- Fixed pivot for a short link that stops a vortex mixer's head from spinning. One per machine, 10,000 a year.
- Datum: top face of the steel motor plate.
- Below: the plate is 2 mm thick with a 5.5 mm hole, over an M5 × 0.8 thread 12 mm deep in an iron frame. The pivot must also clamp the plate.
- Above: the link's eye holds a rubber grommet, bore 5 mm, 5.1 mm high, flanges 12 mm across. Its underside belongs 49.5 mm above the datum. It mustn't climb off or have play, and has to come off for service.
- Motion: the link swings about 2.8° each way, up to 3,200 times a minute.
- Load: 13 N sideways, 52 mm above the datum, when a user tightens the head with 0.5 N m on a 38 mm arm.
- Height available: 62 mm.
- Surroundings: closed case, 4 to 85 °C, damp.

Hexagon bar, 10 mm across flats, provides the spanner grip, the seat on the plate and the shoulder under the grommet without any milling. Only the two ends are turned. Free-cutting steel suits that, and zinc plating protects it from damp.

The hexagon is 49.5 mm long, which sets the grommet's height. The pivot above is 5.3 mm thick and stretches the 5 mm bore, so the link can't rattle; its small swing is taken by the rubber. A groove 0.9 mm wide, just above the grommet, takes a clip that pulls off sideways.

The M5 stud reaches 10 mm down, 8 mm of it in the iron. Where it passes the plate it is necked to 3.8 mm, and the hexagon can pull down flat. That neck is the weakest section: 13 N × (52 + 2) mm = 702 N mm, and 702/5.4 = 130 MPa if the clamped seat takes no bending. Tightening adds to this; to be tested. The swinging link could shake the stud loose, so its thread carries a dry patch of thread locker, which a spanner can still break. The patch goes on after plating; the model notes it at the thread.

The model, in OpenSCAD:

```openscad
// Pillar. The link's pivot. Its M5 stud is also the fourth screw of the motor plate.

$fn = 96;

PLATE_Z = 68;
PLATE_T = 2;
CLIP_GROOVE = 0.9;
ARM_Z = 116;
ARM_T = 3;
LINK_T = 1.5;
PILLAR_AF = 10;
PILLAR_STUD = 10;
GROMMET_FLANGE = 1.8;
PIVOT_D = 5.3;
PLATE_TOP = PLATE_Z + PLATE_T;
GROMMET_Z = ARM_Z + ARM_T + 0.5;
GROMMET_H = LINK_T + 2 * GROMMET_FLANGE;
PILLAR_H = GROMMET_Z + GROMMET_H + 2.5 - PLATE_TOP;

shoulder = GROMMET_Z - PLATE_TOP;
pivot = PIVOT_D / 2;
groove = shoulder + GROMMET_H;

module pillar() {
    linear_extrude(shoulder)
        circle(r = PILLAR_AF / 2 / cos(30), $fn = 6);
    rotate_extrude()
        polygon([
            [0, -PILLAR_STUD],
            [1.9, -PILLAR_STUD],
            [2.5, 0.6 - PILLAR_STUD],  // M5 thread, with a dry patch of thread locker put on after plating
            [2.5, -PLATE_T],
            [1.9, -PLATE_T],
            [1.9, 0],
            [pivot, shoulder],
            [pivot, groove],
            [2, groove],
            [2, groove + CLIP_GROOVE],
            [pivot, groove + CLIP_GROOVE],  // groove for DIN 6799 4
            [pivot, PILLAR_H - 0.3],
            [pivot - 0.3, PILLAR_H],
            [0, PILLAR_H]
        ]);
}

pillar();
```
